Please design the lever that presses a ball bearing onto the feed roll of a portable wire feeder.

Origin: the feed roll's axis; x toward the wire inlet, z up. The roll is 30 mm in diameter. The bearing, 4 x 13 x 5 mm, sits above it with its centre at x = 0, z = 21.5, and presses with up to 280 N. The lever's pivot is a fixed 4 mm pin at x = 23, z = 35.5, in a post slot 12.4 mm wide that runs from x = 17.5 to 28.5; the slot's floor is at z = 30.5. At x = -38.5 a round bar lies across the lever's top at z = 40 and pushes it down. Two rods pass beside it there with 14 mm between them. The lever swings up by 5° for threading the wire.

Make it for dust, damp and 300 feeders a year.

Moments about the pivot give the bar's force: 280 x 23 / 61.5 = 105 N. Beside the bearing's lug, 31 mm from the bar, the lever bends with 3.3 N m. A section 12 mm wide and 9 mm high sees 20 MPa, so strength is no issue. I take C45 because the bar rocks on the lever's top in a narrow line, where steel wears less than aluminium. C45 rusts in the damp, so the lever is zinc-plated.

The width of 12 mm runs in the 12.4 mm slot and passes between the rods with 1 mm on each side. The height of 9 mm fits between the bar at z = 40 and the slot's floor.

A lug reaches down to z = 16, so the bearing stands out 1 mm below it. A 6 mm slot gives the bearing 0.5 mm on each side and leaves two 3 mm cheeks, whose 4 mm holes grip its pin. The pivot hole is 4.1 mm, to turn freely. A slot above the bearing opens to the top, and a 3.2 mm hole lies halfway to the pivot. The side profile is milled first, then the slots.

CAD program (FreeCAD, mm):

```python
"""Pressure arm. x and z start at the feed roll's axis, y at the wall behind the roll; the wire and the arm's middle lie at y = -23."""

import math

import FreeCAD as App
import Part
from FreeCAD import Vector

ROLL_D = 30
WIRE_Y = -23
WIRE_Z = ROLL_D / 2
PRESSURE_Z = WIRE_Z + 13 / 2  # a 624 bearing
INLET_X = (17.5, 28.5)
ARM_PIVOT = (23, 35.5)
ARM_H = 9
ARM_W = 12
ARM_TOP = ARM_PIVOT[1] + ARM_H / 2


def about(middle, size):
    return middle - size / 2, middle + size / 2


def outline(points, y):
    """A face through the points (x, z) at y; the third number rounds that corner, which must be square."""
    corners = []
    for i, (x, z, size) in enumerate(points):
        corner = Vector(x, y, z)
        before = points[i - 1]
        after = points[(i + 1) % len(points)]
        back = (Vector(before[0], y, before[1]) - corner).normalize()
        ahead = (Vector(after[0], y, after[1]) - corner).normalize()
        middle = corner + (back + ahead) * (size * (1 - math.sqrt(0.5)))
        corners.append((corner + back * size, middle, corner + ahead * size))
    edges = []
    for i, (start, middle, end) in enumerate(corners):
        if points[i][2]:
            edges.append(Part.Arc(start, middle, end).toShape())
        edges.append(Part.LineSegment(end, corners[(i + 1) % len(corners)][0]).toShape())
    return Part.Face(Part.Wire(edges))


def slot(start, end, width, z):
    """A face at z, with its length along x; start and end are the centres of its round ends."""
    r = width / 2
    (x1, y), x2 = start, end[0]
    return Part.Face(Part.Wire([
        Part.LineSegment(Vector(x1, y - r, z), Vector(x2, y - r, z)).toShape(),
        Part.Arc(Vector(x2, y - r, z), Vector(x2 + r, y, z), Vector(x2, y + r, z)).toShape(),
        Part.LineSegment(Vector(x2, y + r, z), Vector(x1, y + r, z)).toShape(),
        Part.Arc(Vector(x1, y + r, z), Vector(x1 - r, y, z), Vector(x1, y - r, z)).toShape(),
    ]))


def block(x, y, z):
    return Part.makeBox(x[1] - x[0], y[1] - y[0], z[1] - z[0], Vector(x[0], y[0], z[0]))


def hole(d, x, z):
    return Part.makeCylinder(d / 2, ARM_W, Vector(x, y[0], z), Vector(0, 1, 0))


under, y, r = ARM_TOP - ARM_H, about(WIRE_Y, ARM_W), 5.5
part = outline([
    (-46, under, 1),
    (-7.5, under, 2.5),
    (-7.5, PRESSURE_Z - r, 6),
    (7.5, PRESSURE_Z - r, 6),
    (7.5, under, 2.5),
    (INLET_X[1], under, 0),
    (INLET_X[1], ARM_TOP, 4),
    (-46, ARM_TOP, 1),
], y[0]).extrude(Vector(0, ARM_W, 0))
part = part.cut(block((-7.5, 7.5), about(WIRE_Y, 6), (0, PRESSURE_Z + 7)))
part = part.cut(slot((-4.5, WIRE_Y), (4.5, WIRE_Y), 6, PRESSURE_Z).extrude(Vector(0, 0, ARM_TOP - PRESSURE_Z)))
part = part.cut(hole(4, 0, PRESSURE_Z))
part = part.cut(hole(4.1, *ARM_PIVOT))
part = part.cut(hole(3.2, 11.5, ARM_PIVOT[1]))

result = part.removeSplitter()
Part.show(result)
```
